Two 6004 bearings (42 mm outside, 12 wide) share one 42 mm H7 bore in a wheel's housing. Between their inner rings sits a spacer 8 mm long. I need its partner between the outer rings.

The inner spacer is 26 mm in diameter and turns with the axle. The outer rings' faces are usable from about 37 mm outward. An end plate clamps the stack, and slewing of the wheel can put 265 N through it. It must drop into the bore by hand after the first bearing. We need 600 a year.

What matters here is length. If this ring differs from the inner spacer, clamping the stack loads the balls sideways; so it is 8 mm as well, with both faces turned square. An ordinary turning tolerance of ±0.1 mm could leave the two 0.2 mm apart, so the drawings of both spacers must ask for 8 ±0.01 mm, which keeps them within 0.02 mm of each other.

It is turned from steel tube in a free-cutting grade, which leaves little metal to remove. The load is no problem: 265 N on a ring face of about 200 mm² is 1.3 MPa.

The outside is 41.8 mm, 0.2 under the bore, so it drops in by hand and the bearings alone locate in the H7 fit. The inside is 37 mm, which gives the outer rings their full shoulder and stays 5.5 mm clear of the turning spacer. All four edges have 0.4 mm chamfers, to keep burrs off the bearing faces and clear the corners.

The part in build123d (millimetres):

```python
"""Outer spacer."""

from build123d import *

THROAT_D = 37
BEARING_D = 42
SPACER_L = 8
OUTER_SPACER = (BEARING_D - 0.2, THROAT_D, SPACER_L)


def outline(plane, points, r=0):
    area = sum(a[0] * b[1] - b[0] * a[1] for a, b in zip(points, [*points[1:], points[0]]))
    with BuildSketch(plane) as sketch:
        Polygon(*points[::1 if area > 0 else -1], align=None)
        if r:
            fillet(sketch.vertices(), r)
    return sketch.sketch


def turned(profile):
    """A body of revolution about Z, from (diameter, z) corners."""
    revolve(outline(Plane.XZ, [(d / 2, z) for d, z in profile]), Axis.Z)


def sleeve(outer, inner, length, edge=0.4):
    turned([(inner, edge), (inner + 2 * edge, 0), (outer - 2 * edge, 0), (outer, edge), (outer, length - edge),
            (outer - 2 * edge, length), (inner + 2 * edge, length), (inner, length - edge)])


with BuildPart() as spacer:
    sleeve(*OUTER_SPACER)

result = spacer.part
```
